Turn a table at one eighteenth of its input speed, from a hardened pinion 64 mm away with 11 right-hand teeth, normal module 0.6, pressure angle 20°, helix 11.5° and profile shift +0.65. The gear sits on the table's ground steel skirt, 108.04 mm across and 10 mm long, against a shoulder of 118 mm. A 3 mm pin stands 4 mm out of that shoulder on a 112.6 mm circle. The housing leaves a round room of 123 mm. The table gives 20 N m steadily and 40 N m in starts, at up to 167 rpm, for 5,000 hours on one filling of grease. Its backlash must stay within 3 arcmin, and 800 gears are needed a year.

Eighteen times 11 gives 198 teeth, left-hand to match. A shift of −0.63 brings the pair to 64 mm and the tips to 121.7 mm, inside the 123 mm room.

At 20 N m the teeth carry 330 N on a pinion of few, small teeth, so flank pressure governs. That calls for 16MnCr5, hobbed, case hardened and then ground on the flanks.

It is a plain ring with a 108 mm bore and 5.5 mm of steel under the roots, which an M3 head alone would fill. It is shrunk on with 0.04 mm of interference, and the ground skirt holds it round. Retaining compound keeps a thin ring from creeping under the moving tooth load.

The pin backs this up in a slot 3.1 mm wide and 4.5 mm deep. The slot is open to the bore, so the skirt alone centres the gear, and 1.6 mm remains between slot and tooth roots.

The part in FreeCAD (millimetres):

```python
"""Ring gear. Left-hand teeth on a plain ring, which is shrunk and bonded on the table's ground skirt and takes its roundness from it.
Heights count from the platform's mounting pads, positive towards the table, whose shoulder meets the gear's upper face at z = 19.5."""

import math
import FreeCAD as App
import Part
from FreeCAD import Vector

EDGE = 0.3  # broken edges
LEAD = 0.5  # room in the slot beyond the pin's end
SKIRT_D = 108
PIN_D, PIN_LENGTH, PIN_DEPTH, PIN_PCD = 3, 8, 4, 112.6  # ISO 2338 pin between table and gear
PIN_SLOT_W, PIN_SLOT_R, PIN_SLOT_DEPTH = PIN_D + 0.1, 0.5, PIN_LENGTH - PIN_DEPTH + LEAD  # its slot in the gear
MODULE, HELIX, PRESSURE_ANGLE = 0.6, 11.5, 20
GEAR_TEETH = 198
GEAR_SHIFT = -0.63
BACKLASH = 0.015  # each wheel is thinned by it
Z_GEAR, GEAR_W = 9.5, 10
Z_GEAR_END = Z_GEAR + GEAR_W


def turned(points):
    """A solid turned round the Z axis from a half section through points (radius, z)."""
    section = [Vector(r, 0, z) for r, z in points]
    face = Part.Face(Part.makePolygon(section + section[:1]))
    return face.revolve(Vector(0, 0, 0), Vector(0, 0, 1), 360)


def polar(r, angle):
    return Vector(r * math.cos(math.radians(angle)), r * math.sin(math.radians(angle)), 0)


def spline(points):
    curve = Part.BSplineCurve()
    curve.interpolate(points)
    return curve.toShape()


def pitch_radius(teeth):
    return teeth * MODULE / math.cos(math.radians(HELIX)) / 2


def tip_radius(teeth, shift, addendum=1):
    return pitch_radius(teeth) + MODULE * (addendum + shift)


def twist(teeth, length):
    """Degrees by which a tooth winds round the axis over that length."""
    return math.degrees(length * math.tan(math.radians(HELIX)) / pitch_radius(teeth))


def helical_teeth(teeth, shift, width, hand):
    """A solid involute wheel from z = 0 to width, with a tooth on +X at z = 0; hand is 1 for right, -1 for left."""
    normal = math.radians(PRESSURE_ANGLE)
    across = math.atan(math.tan(normal) / math.cos(math.radians(HELIX)))
    pitch, tip = pitch_radius(teeth), tip_radius(teeth, shift)
    base, root = pitch * math.cos(across), tip - 2.25 * MODULE
    involute = lambda angle: math.tan(angle) - angle
    at_base = (math.pi / 2 + 2 * shift * math.tan(normal)) / teeth - BACKLASH / (2 * pitch) + involute(across)
    half = lambda r: math.degrees(at_base - involute(math.acos(min(base / r, 1))))
    foot = root + 0.3 * MODULE  # the root's radius ends here
    radii = [foot + (tip - foot) * k / 6 for k in range(7)]
    step = 360 / teeth
    gap = step / 2 - half(foot)
    corner = [(foot, 1), (root + 0.07 * MODULE, 0.8), (root, 0.4)]  # the hob's rounded tip: radius, and share of the gap
    floor = [(r, -share) for r, share in corner] + corner[::-1]
    edges = []
    for a in (k * step for k in range(teeth)):
        edges.append(spline([polar(r, a - half(r)) for r in radii]))
        edges.append(Part.Arc(polar(tip, a - half(tip)), polar(tip, a), polar(tip, a + half(tip))).toShape())
        edges.append(spline([polar(r, a + half(r)) for r in reversed(radii)]))
        edges.append(spline([polar(r, a + step / 2 + share * gap) for r, share in floor]))
    outline = Part.Wire(edges)

    # The outline rises along the axis and turns with the helix
    axis = Part.Wire([Part.makeLine(Vector(0, 0, 0), Vector(0, 0, width))])
    helix = Part.makeHelix(360 / twist(teeth, width) * width, width, pitch, 0, hand < 0)
    sweep = Part.BRepOffsetAPI.MakePipeShell(axis)
    sweep.setAuxiliarySpine(Part.Wire(helix.Edges), True, 0)
    sweep.add(outline)
    sweep.build()
    sweep.makeSolid()
    return sweep.shape()


def pin_slot():
    """A slot down from z = 0 that ends round the origin and runs towards -X, with a rounded floor and a chamfered mouth."""
    w, r, depth = PIN_SLOT_W / 2, PIN_SLOT_R, PIN_SLOT_DEPTH
    wall = Part.makePolygon([Vector(0, 0, 0), Vector(0, -w - EDGE, 0), Vector(0, -w, -EDGE), Vector(0, -w, r - depth)])
    middle = Vector(0, r - w - r * math.sqrt(0.5), r - depth - r * math.sqrt(0.5))
    rounding = Part.Arc(Vector(0, -w, r - depth), middle, Vector(0, r - w, -depth)).toShape()
    floor = Part.makePolygon([Vector(0, r - w, -depth), Vector(0, 0, -depth), Vector(0, 0, 0)])
    section = Part.Face(Part.Wire(wall.Edges + [rounding] + floor.Edges))
    end = section.revolve(Vector(0, 0, 0), Vector(0, 0, 1), 180)
    side = section.extrude(Vector(-2 * PIN_SLOT_W, 0, 0))
    return end.multiFuse([side, side.mirror(Vector(0, 0, 0), Vector(0, 1, 0))]).removeSplitter()


bore = SKIRT_D / 2
gear = helical_teeth(GEAR_TEETH, GEAR_SHIFT, GEAR_W, -1).translated(Vector(0, 0, Z_GEAR))
gear = gear.cut(turned([(0, Z_GEAR), (bore + EDGE, Z_GEAR), (bore, Z_GEAR + EDGE), (bore, Z_GEAR_END - EDGE), (bore + EDGE, Z_GEAR_END), (0, Z_GEAR_END)]))

# The pin's slot is open to the bore, so that the skirt alone centres the ring
gear = gear.cut(pin_slot().translated(Vector(PIN_PCD / 2, 0, Z_GEAR_END)))

result = gear
Part.show(result)
```
